A drone's camera head tilts through 90° on two hollow trunnions, and this piece is the lower half of the right-hand bearing. From the middle of the tilt axis, with x to the left, y aft and z up in mm, the trunnion is 7 across and ends at x -16. The camera's leads come out of its 5 mm bore there and turn upward. The upper half belongs to a fixed bracket and meets this piece at z 0. It is hollow with 1.2 walls, and reaches from x -14.8 to -21.2 and from y -8 to 11.5; round the tilt axis a coned end stands out to x -23.8. A 1.4 mm screw comes down through it at (-18, -5.4), in a socket 3.05 wide and 0.8 deep. The load is half of a 7 g head, plus the knocks of landing. We need 100,000 a year.

Because the bearing is split at the axis, the head can be laid into the bracket with its leads attached, and this cap closes it from below. It is moulded in ABS, which is enough for 0.03 N and slow turning.

The bearing is a half round of 7.2 mm in the 1.2 mm inner wall, so the trunnion has 0.2 mm of play. Behind that wall the cap is hollow, which gives the leads room to turn up.

One screw alone would let the cap twist. A 3 mm spigot round the screw fits the bracket's socket and centres the cap, and a tongue 1.5 mm high at the back stands inside the bracket's rear wall. It fits between the bracket's two side walls with 0.03 mm on each side, and they stop the cap from turning. The screw bites in a solid block with a 1.1 mm pilot. Spigot, tongue and hollow all face up, so the mould opens straight.

CAD program (CadQuery, mm):

```python
"""Right cheek cap."""

import math
import cadquery as cq

SHELL = 1.2
DRAFT = 1.0
PLAY = 0.1
SMALL_PILOT = 1.1
FLOOR_Z = 30.8
TILT_Z = 19.5
TRUNNION_D = 7
CHEEK_IN, CHEEK_OUT, CHEEK_R, CHEEK_BOSS, CHEEK_BOSS_R = 14.8, 21.2, 8, 23.8, 5.6
CHEEK_BACK, NECK_H = 11.5, FLOOR_Z - TILT_Z
CHEEK_SCREW = (18, -5.4)
SPIGOT_D, SPIGOT_H, CHEEK_TONGUE = 3, 0.7, 1.5


def slope(degrees):
    return math.tan(math.radians(degrees))


def profile(points, half=60):
    """A side view, extruded right across."""
    return cq.Workplane("XZ").polyline(points).close().extrude(half, both=True)


def cheek_form(wall):
    """One cheek below the tilt axis, on the +x side: a drum with a coned end."""
    r = CHEEK_R - wall
    drum = (
        cq.Workplane("YZ", origin=(CHEEK_IN - 1, 0, 0))
        .center((CHEEK_BACK - CHEEK_R) / 2, 0)
        .slot2D(CHEEK_BACK - CHEEK_R + 2 * r, 2 * r)
        .extrude(10)
    )
    # the sides draw in away from the axis
    lean, far = NECK_H * slope(DRAFT), -NECK_H
    inner, outer = CHEEK_IN + wall, CHEEK_OUT - wall
    sides = profile([(inner, 0), (outer, 0), (outer - lean, far), (inner + lean, far)])
    root, end = CHEEK_OUT - wall - 0.4, CHEEK_BOSS - wall
    cone = (
        cq.Workplane("XZ")
        .polyline([(root, 0), (end, 0), (end, CHEEK_BOSS_R - 0.55 * wall), (root, r - 0.3)])
        .close()
        .revolve(360, (0, 0, 0), (1, 0, 0))
    )
    below = profile([(0, 0), (end, 0), (end - lean, far), (0, far)])
    return drum.intersect(sides).union(cone).intersect(below)


def make_left_cheek_cap():
    """The lower half of a tilt bearing: a spigot round its screw pilots it, and a tongue at its back clocks it."""
    back = CHEEK_BACK - SHELL - PLAY
    front_block, back_block = CHEEK_SCREW[1] + 1.7, back - SHELL
    lean = CHEEK_R * slope(DRAFT)
    blocks = (
        cq.Workplane("YZ")
        .polyline([(-CHEEK_R, 0), (front_block, 0), (front_block + lean, -CHEEK_R), (-CHEEK_R, -CHEEK_R)])
        .close()
        .polyline([(back_block, 0), (CHEEK_BACK, 0), (CHEEK_BACK, -CHEEK_R), (back_block - lean, -CHEEK_R)])
        .close()
        .extrude(CHEEK_BOSS)
        .intersect(cheek_form(SHELL / 2))
    )
    trunnion = cq.Workplane("YZ", origin=(CHEEK_IN - 1, 0, 0)).circle((TRUNNION_D + 0.2) / 2).extrude(3)

    tip = 0.3
    spigot = (
        cq.Workplane("XZ", origin=(*CHEEK_SCREW, 0))
        .polyline([
            (0, 0),
            (SPIGOT_D / 2, 0),
            (SPIGOT_D / 2, SPIGOT_H - tip),
            (SPIGOT_D / 2 - tip * slope(40), SPIGOT_H),
            (0, SPIGOT_H),
        ])
        .close()
        .revolve(360, (0, 0, 0), (0, 1, 0))
    )
    tongue = (
        cq.Workplane("XY", origin=((CHEEK_IN + CHEEK_OUT) / 2, back - SHELL / 2, 0))
        .rect(CHEEK_OUT - CHEEK_IN - 2 * (SHELL + 0.03), SHELL)
        .extrude(CHEEK_TONGUE, taper=5)
    )
    pilot = cq.Workplane("XY", origin=(*CHEEK_SCREW, -4.1)).circle(SMALL_PILOT / 2).extrude(5.1)

    return (
        cheek_form(0)
        .cut(cheek_form(SHELL))
        .union(blocks)
        .cut(trunnion)
        .union(spigot)
        .union(tongue)
        .cut(pilot)
    )


result = make_left_cheek_cap().mirror("YZ")
```
